Under a ceiling fan, a light of about 0.7 kg has to hang from the end of a fixed M10 × 1 threaded shaft, and this part joins the two. Its underside meets the light's flat sheet metal top, which is the datum; the light is held by three M4 × 8 screws that come up through 0.8 mm of sheet on a radius of 22 mm, and two of them must stand ready, partly screwed in, while the light is twisted onto them. Nuts 16 mm across flats grip the part on the shaft from above and below, the lower one over an 18 mm lock washer, and blades turn 8 mm above the datum outside a 64 mm circle; 30,000 a year are needed for dry rooms.

A flat disc is enough. It is blanked from S235 steel, drilled, tapped and zinc-plated.

The thickness of 4 mm gives each M4 thread more than five turns, so a screw that is only started still holds the light while it is twisted on. Thinner sheet would need weld nuts. The load itself is small: about 7 N, shared by three screws.

The disc is 58 mm across. That leaves 5 mm of metal outside each thread and keeps the disc inside the blades' 64 mm circle. Its upper face is 4 mm below the blades, and the screws' ends, which stand out by 3.2 mm, stay inside the circle too.

The centre hole is 10.5 mm, so the disc slips over the M10 thread and the two nuts clamp it at the right height.

CAD program (OpenSCAD, mm):

```openscad
// Light plate.

$fn = 96;

CLEAR_10 = 10.5;
PAN_SCREW_R = 22;
PAN_SCREW_HOLE_D = 4;
LIGHT_PLATE_D = 58;
PLATE_T = 4;
eps = 0.01;

module ring(bore, outside, height) {
    linear_extrude(height)
        difference() {
            circle(d = outside);
            circle(d = bore);
        }
}

module plate() {
    difference() {
        ring(CLEAR_10, LIGHT_PLATE_D, PLATE_T);
        for (a = [0, 120, 240])
            rotate(a)
                translate([PAN_SCREW_R, 0, -eps])
                    cylinder(d = PAN_SCREW_HOLE_D, h = PLATE_T + 2 * eps);
    }
}

plate();
```
